Inside a stabilised camera ball, one removable piece carries the cameras and the gyro, so that they move together.

Datum: ball centre, x across, y to the rear.

- It slides into side grooves 72.4 apart at their floors and 4.3 high. The rear stop is at y 40.2 and the front one at y −24.
- On top: a zoom camera of 300 g and 5 W, with M3 threads in its base at x −7.5, y 10 and 28.
- Underneath: a thermal camera of 45 g with 2.8 mm ear holes at x ±19, y −15.
- Also underneath: a gyro controller of 12 g with 2.8 mm ear holes at x 14, y 3.5 and 34.5.
- Loads to 3.8 g. The ball is balanced by hand, so low mass helps.
- 40 a year.

All three units can share one flat plate, which a laser cuts from sheet in a single profile. I choose 6061 over plastic: it holds small threads well and spreads the zoom camera's 5 W.

The plate is 4 mm thick in a 4.3 mm groove, 72 mm wide and 63.8 mm long. That leaves 0.2 mm at each side and about 0.4 mm between the stops, so it slides by hand. Its load at 3.8 g is only 13 N.

Bare, it rattles, though. The 0.3 mm left in the groove's height lets it rock by 0.3/63.8, or 0.27°, which shifts the zoom camera's aim by 0.47 m at 100 m. The play between the stops lets it turn sideways by 0.4/72, or 0.32°, which is another 0.56 m. So both side edges get polyester tape after anodising, built up to about 0.3 mm underneath and 0.2 mm on the outer face, until the plate slides with a light drag. Each front corner gets a 1 mm foam pad, which the front stop squeezes to 0.4 mm, to hold the plate against the rear stop. If the foam gives when the ball looks down, the plate only slides straight, and the aim stays.

The zoom camera is held from below through two 3.4 mm holes. The units underneath screw into four M2.5 threads tapped in the plate. Four millimetres gives these nearly nine turns, so no nuts are needed.

Three rounded windows between the screw positions take out almost a third of the plate and bring it to about 34 g. It is anodised.

CAD program (FreeCAD, mm):

```python
"""Camera cradle. x and y run from the ball's centre; z = 0 is the plate's top face, 24 below that centre."""

import FreeCAD as App
import Part
from FreeCAD import Vector

BALL_SPLIT = -24
ZOOM_AT = (-7.5, 2)
CRADLE_T = 4  # in a 4.3 groove: tape on the side edges takes up the play
ZOOM_SCREWS, THERMAL_SCREWS = ((ZOOM_AT[0], 10), (ZOOM_AT[0], 28)), ((-19, -15), (19, -15))
GIMBAL_AT = (14, 19)
GIMBAL_SCREWS = tuple((GIMBAL_AT[0], GIMBAL_AT[1] + s * 15.5) for s in (1, -1))

cradle = Part.makeBox(72, 40 - (BALL_SPLIT + 0.2), CRADLE_T, Vector(-36, BALL_SPLIT + 0.2, -CRADLE_T))

cuts = []
for x, y in ZOOM_SCREWS:
    cuts.append(Part.makeCylinder(1.7, CRADLE_T + 2, Vector(x, y, -CRADLE_T - 1)))
for x, y in THERMAL_SCREWS + GIMBAL_SCREWS:
    cuts.append(Part.makeCylinder(1.25, CRADLE_T + 2, Vector(x, y, -CRADLE_T - 1)))
for x, y, width, length in ((-22, 14, 16, 38), (0, -9, 20, 18), (14, 19, 24, 20)):  # lightening
    window = Part.makeBox(width, length, CRADLE_T + 2, Vector(x - width / 2, y - length / 2, -CRADLE_T - 1))
    corners = [e for e in window.Edges if abs(e.Vertexes[0].Z - e.Vertexes[1].Z) > 1]
    cuts.append(window.makeFillet(4, corners))

cradle = cradle.cut(cuts)

result = cradle
Part.show(result)
```
